When a screw is tight, the clutch in our electric screwdriver lets a ring gear slip. Balls push that gear upward, and it needs a face to slip against.

- Ring gear: hardened steel, 29.9 mm outside, with tooth roots at 25 mm. It presses with up to 33 N and slips at about 850 rpm until the motor stops.
- Above is a flat aluminium mount, machined to suit this part's thickness. The part sits in a 30 mm bore.
- The part mustn't turn. A 2 mm pin stands 1.0 mm down from the mount at 8 mm radius, and must stay clear of the moving gears.
- Opposite the pin, a sensor 4.7 mm in diameter looks down at the ring gear at 12.5 mm radius. It stands 0.9 mm down from the mount.
- A sun gear 8 mm across passes through the middle. Three planet gears turn 0.2 mm below and mustn't climb.
- Greased and enclosed.
- 400 a year.

The ring gear would wear a groove into the aluminium mount, so a hard disc goes between them. It is laser cut from hardened spring steel strip, tumbled and polished, and the gear slips on it in grease. The load is light: 33 N on about 200 mm² of shared face is 0.2 MPa.

The strip is 1.21 mm thick. The pin reaches 1.0 mm down, so its end stays 0.2 mm inside the disc and can't touch the planets. Its hole is 2.2 mm.

At 29.7 mm outside, the disc drops into the 30 mm bore. The 10 mm hole leaves 1 mm round the sun gear, and the disc still covers most of each planet. The sensor's opening is 6 mm wide at 12.5 mm radius. A round hole there would reach 15.5 mm, past the disc's edge at 14.85, so I run it out as an open slot.

The slot needs that width. With 0.1 mm of play on the pin and 0.15 mm in the bore, the disc can turn 0.25 / 8 = 0.031 rad, which moves it up to 12.5 × 0.031 + 0.15 = 0.54 mm at the sensor. A 4.8 mm slot would leave the sensor only 0.05 mm on each side, so it would take part of the drag that the pin is there for. At 6 mm it has 0.65 mm on each side, and the pin alone keeps the disc from turning.

The model, in FreeCAD:

```python
"""Thrust race. Hardened and polished strip, pinned against turning: the ring gear slips on it in grease.

z is the height above the robot's bench: the disc lies on the ring gear at 404.4 and meets the mount at 405.61.
"""

import math
import FreeCAD as App
import Part
from FreeCAD import Vector

UP = Vector(0, 0, 1)
RING_D = 30
RING_Z = (392.2, 404.4)
CHUCK_PIN = (2, 6)
RING_NOTCHES = (60, 30)
CLUTCH_SENSOR, CLUTCH_SENSOR_R = (4.7, 6), 12.5
RACE_T, RACE_PIN = 1.21, (8, RING_NOTCHES[1] + 180)  # a stock gauge; the pin's radius and angle
RACE_Z = (RING_Z[1], RING_Z[1] + RACE_T)


def polar(radius, angle):
    return radius * math.cos(math.radians(angle)), radius * math.sin(math.radians(angle))


def slot(zs, start, end, width, angle):
    """A slot along a radius, round at its inner end. start is the centre of the round."""
    r = width / 2
    z = zs[0]
    arc = Part.Arc(Vector(start, r, z), Vector(start - r, 0, z), Vector(start, -r, z)).toShape()
    sides = Part.makePolygon([
        Vector(start, -r, z),
        Vector(end, -r, z),
        Vector(end, r, z),
        Vector(start, r, z),
    ])
    profile = Part.Face(Part.Wire([arc] + sides.Edges))
    return profile.extrude(UP * (zs[1] - zs[0])).rotated(Vector(0, 0, 0), UP, angle)


def sensor_openings(disc, zs, pin_hole):
    """In a disc in the gear case: a bore round the sun gear, a slot for the clutch's sensor and a hole for the race's pin."""
    width = CLUTCH_SENSOR[0] + 1.3  # the disc's play on pin and bore moves it up to 0.54 here
    height = zs[1] - zs[0]
    bore = Part.makeCylinder(10 / 2, height, Vector(0, 0, zs[0]))
    sensor_slot = slot(zs, CLUTCH_SENSOR_R, CLUTCH_SENSOR_R + 2 * width, width, RING_NOTCHES[1])
    pin = Part.makeCylinder(pin_hole / 2, height, Vector(*polar(*RACE_PIN), zs[0]))
    return disc.cut([bore, sensor_slot, pin])


race = Part.makeCylinder((RING_D - 0.3) / 2, RACE_T, Vector(0, 0, RACE_Z[0]))
result = sensor_openings(race, RACE_Z, CHUCK_PIN[0] + 0.2)
Part.show(result)
```
